- Closes the underside of a drone's motor pod, which holds a speed controller and three lamps.
- Datum: pod centre, x outward along the arm, mm.
- It drops into a ø86 recess, 2.5 deep, and stops on three posts with M2.5 threads, 38.3 from the centre at 0°, 120° and 240°. Button heads, 1.4 high, should stay inside the recess.
- A foam ring, ø81.4 to ø86, seals the edge.
- Lamps shine down at x 31, y −6, 0 and 6. A clear window, 10 x 24, is glued over them on the inside, centred at x 29.5.
- The pod rises 4° outward and leans 3° sideways, half of the pods to each side. Condensation so gathers toward the body, about 37° to one side or the other of the arm's line, and has to get out. One lid serves all pods.
- Rain and rotor wash. 480 a year.

Only foam pressure loads this lid, so a flat disc is enough. I laser-cut it from 5052 sheet, tumble it and anodise it.

It is 1 mm thick. With 1.4 mm heads that adds up to 2.4 mm, just inside the 2.5 mm recess. The diameter is 85.6 mm, which leaves 0.2 mm all round for the coating and for easy removal.

The three screw holes are 2.9 mm. The lid stops metal to metal on the posts, so the foam's squeeze doesn't depend on how hard the screws are tightened.

Three 4.5 mm holes let the lamps through. Separate holes leave metal between them for the window's adhesive. Two 5 mm drains lie at x −29, y ±22, inside the foam ring, one for each way the pods lean. Less than 0.2 mm of water stands between the lower one and the foam. A single 1.5 mm drain at x −37, on the arm's line, wouldn't empty the pod: the lowest point is 37° round from it, where water stands 0.9 mm deep before it reaches the hole, and surface tension can hold about 20 mm of water over a hole that small. Over a 5 mm hole it can hold 6 mm at most, which stays below the speed controller, 10 mm above the lid, until the rotor's shaking sheds it.

The part in CadQuery (millimetres):

```python
"""Pod lid. z = 0 is its outer face, 11.5 below the pod's centre; +z points into the pod."""

import math
import cadquery as cq

LID_R = 43
LID = 1
LID_DRAINS = [(-29, 22), (-29, -22)]  # at the pod's lowest point, whichever way it leans
LID_SCREW_R = 38.3
LED_X = 31
LED_PITCH = 6
CLEARANCE = {2.5: 2.9, 3: 3.4, 4: 4.5, 5: 5.5}


def sin(degrees):
    return math.sin(math.radians(degrees))


def cos(degrees):
    return math.cos(math.radians(degrees))


def circle_of(radius, count, start=0):
    return [(radius * cos(start + 360 * k / count), radius * sin(start + 360 * k / count)) for k in range(count)]


LID_SCREWS = circle_of(LID_SCREW_R, 3)


def make_pod_lid():
    return (
        cq.Workplane("XY")
        .circle(LID_R - 0.2)
        .pushPoints(LID_SCREWS)
        .circle(CLEARANCE[2.5] / 2)
        .pushPoints(LID_DRAINS)
        .circle(5 / 2)
        .pushPoints([(LED_X, k * LED_PITCH) for k in (-1, 0, 1)])
        .circle(4.5 / 2)
        .extrude(LID)
    )


result = make_pod_lid()
```
